Design the holder for one half of a light barrier at the mouth of a machine. The sensor is a threaded M12 barrel of 25 g that lies level and is held by two nuts, about 21 mm across corners.

Take the top of the steel floor plate as datum. The beam's centre is 135 mm above it and must line up with a 14 mm hole in the wall in front. The holder stands on the floor plate, with free floor behind it.

One obstacle: a fixed bracket crosses behind the sensor, with its lower edge at 133 mm. The barrel therefore can't be slid in from behind at beam height.

There is no load beyond the sensor, its lead and a stray knock from a broom. The floor gets damp. We build 60 of these a year.

The only hard point is getting the sensor past the bracket. Instead of a round hole I cut an upright slot, 12.5 mm wide, that runs 14 mm down from the beam's centre. The sensor goes in at the low end with only its rear nut on, which reaches 121 + 10.4 = 131.4 mm and passes under the edge at 133. The front nut is too wide for the slot and is put on from the wall's side. The sensor is then pushed up to the slot's top end, which sets the beam height, and the nuts are tightened.

The rest is a strip of 4 mm S235, 24 mm wide, laser-cut and bent once. The upright ends in a half round about the sensor. The foot reaches back 38 mm over the free floor and is welded down. The load is negligible, so the thickness is there for knocks and for a sound weld to the floor plate.

CAD program (build123d, mm):

```python
"""Barrier lug.

The origin is the beam's centre, 135 above the floor plate's top. Z points up, and the foot reaches back toward -Y.
BEAM_Z counts from the underside of the plate, which is 5 thick.
"""

import math
from build123d import *

PLATE_T = 5
PLATE_4 = 4
BEAM_Z = 140
BEAM_LUG_W, BEAM_LUG_FOOT, BEAM_SET = 24, 36, 14
COLUMN_T = PLATE_4
SWITCH_HOLE = 12.5
PX = (1, 0, 0)
PY = (0, 1, 0)
PZ = (0, 0, 1)
CUT, LOW = Mode.SUBTRACT, (Align.CENTER, Align.CENTER, Align.MIN)


def at(x, y, z, up=PZ, along=None):
    """A place whose own z points along up."""
    return Location(Plane((x, y, z), x_dir=along or (PY if up[0] else PX), z_dir=up))


def boss(d, length, *places, mode=Mode.ADD):
    with Locations(*(places or [Location()])):
        Cylinder(d / 2, length, align=LOW, mode=mode)


def slot(d, a, b):
    """A slot with round ends about a and b."""
    with Locations(((a[0] + b[0]) / 2, (a[1] + b[1]) / 2)):
        SlotCenterToCenter(math.dist(a, b), d, rotation=math.degrees(math.atan2(b[1] - a[1], b[0] - a[0])))


def round_corners(sketch, r, *points):
    fillet([v for v in sketch.vertices() if any(math.dist((v.X, v.Y), p) < 0.01 for p in points)], r)


def bent_section(points, t, r, plane):
    """The section of a sheet t thick along a middle line, bent with the inside radius r."""
    line = [Vector(p) for p in points]
    ways = [(b - a).normalized() for a, b in zip(line, line[1:])]
    turns = list(zip([ways[0], *ways], [*ways, ways[-1]]))
    shifts = [Vector(-(u + v).Y, (u + v).X) * (t / 2 / (1 + u.dot(v))) for u, v in turns]
    with BuildSketch(plane) as section:
        Polygon(*[p - s for p, s in zip(line, shifts)], *[p + s for p, s in zip(line, shifts)][::-1], align=None)
        for p, s, (u, v) in list(zip(line, shifts, turns))[1:-1]:
            inward = s if u.cross(v).Z > 0 else -s
            round_corners(section, r, tuple(p + inward)[:2])
            round_corners(section, r + t, tuple(p - inward)[:2])
    return section.sketch


foot = PLATE_T + COLUMN_T / 2 - BEAM_Z
with BuildPart() as lug:
    extrude(bent_section([(-BEAM_LUG_FOOT, foot), (0, foot), (0, 0)], COLUMN_T, COLUMN_T, Plane.YZ), BEAM_LUG_W / 2, both=True)
    boss(BEAM_LUG_W, COLUMN_T, at(0, -COLUMN_T / 2, 0, PY))
    with BuildSketch(Plane.XZ):  # the sensor goes in under the entry bracket, and is pushed up
        slot(SWITCH_HOLE, (0, 0), (0, -BEAM_SET))
    extrude(amount=COLUMN_T, both=True, mode=CUT)

result = lug.part
```
